Close the top of a mist chamber, in which ultrasonic discs turn disinfectant into fog. The chamber is 140 × 320 mm outside, its mouth 92 × 277 mm. All positions are from its centre, y rearward.

- M4 threads in the chamber's rim: x ±57 at y −100, −30, 40 and 110; x ±25 at y ±147.
- Polypropylene outlet duct, 90 mm outside, at y 62, to be joined tight.
- 80 mm fan on top at y −67: 76 mm bore, screws on a 71.5 mm square. They use our closed inserts, 6 mm across and 9 mm long.
- Polypropylene baffle hanging below at y −19, with two tongues 12 × 8 mm at x ±34.

A metal deck lies on top, and the long-side screws hang the chamber from it: 5 kg with liquid. Constant wet fog inside, 3 mbar. 200 a year.

Duct and baffle are polypropylene and must be joined tight, so the lid is polypropylene too and can be welded to both. It is cut by laser from 10 mm sheet, and the small holes are drilled. The thickness follows from the fan's inserts: 9 mm of length has to fit, and their closed ends keep fog out of the threads.

The outline repeats the chamber's 140 × 320 mm, with 12 mm corners. The duct's hole is 90.4 mm, which leaves 0.2 mm all round for welding, and the baffle's slots have the same play. Between the fan's bore and the duct's hole 46 mm of sheet remains, and the baffle hangs there, so that air cannot cross straight over.

Twelve 4.5 mm holes pass the rim screws. The eight on the long sides clamp lid and chamber up against the deck, so the 5 kg, 49 N, does not bend the lid.

CAD program (FreeCAD, mm):

```python
"""Chamber lid. The chamber's centre lies at y = -5 here, and z = 0 is the lid's underside."""

import FreeCAD as App
import Part
from FreeCAD import Vector

BOND = 0.2
MAST_Y = 57
DUCT_D = 90
BLIND_HOLE = 6
BOX = (140, 320, 190)
BOX_Y = -5
LID_T = 10
BOX_SIDE_SCREWS, BOX_END_SCREWS = (57, (-100, -30, 40, 110)), (25, 147)
BAFFLE_Y = -24
BAFFLE_T = 8
TONGUE_W = 12
TONGUE_X = 34
FAN_Y = -72
FAN_HOLES = 35.75
FAN_BORE = 76
CLEAR = {3: 3.4, 4: 4.5, 5: 5.5, 6: 6.6, 8: 9, 12: 12.5}


def pair(v):
    return v, -v


def quad(x, y, about=(0, 0)):
    return [(about[0] + a, about[1] + b) for a in pair(x) for b in pair(y)]


def level(points, z):
    return [Vector(x, y, z) for x, y in points]


def sink(part, places, d, depth):
    """Round holes in the part at hand, against each place's z."""
    return part.cut([Part.makeCylinder(d / 2, depth, p, Vector(0, 0, -1)) for p in places])


BOX_SIDE_HOLES = [(x, BOX_Y + y) for x in pair(BOX_SIDE_SCREWS[0]) for y in BOX_SIDE_SCREWS[1]]
BOX_END_HOLES = quad(*BOX_END_SCREWS, (0, BOX_Y))
FAN_SCREWS = quad(FAN_HOLES, FAN_HOLES, (0, FAN_Y))

lid = Part.makeBox(BOX[0], BOX[1], LID_T, Vector(-BOX[0] / 2, BOX_Y - BOX[1] / 2, 0))
lid = lid.makeFillet(12, [e for e in lid.Edges if e.BoundBox.ZLength > LID_T / 2])

slot_x, slot_y = TONGUE_W + 0.4, BAFFLE_T + 0.4
lid = lid.cut([
    Part.makeBox(slot_x, slot_y, LID_T, Vector(x - slot_x / 2, BAFFLE_Y - slot_y / 2, 0))
    for x in pair(TONGUE_X)
])

for points, d in (
    ([(0, MAST_Y)], DUCT_D + 2 * BOND),
    ([(0, FAN_Y)], FAN_BORE),
    ([*BOX_SIDE_HOLES, *BOX_END_HOLES], CLEAR[4]),
    (FAN_SCREWS, BLIND_HOLE),
):
    lid = sink(lid, level(points, LID_T), d, LID_T)

result = lid
Part.show(result)
```
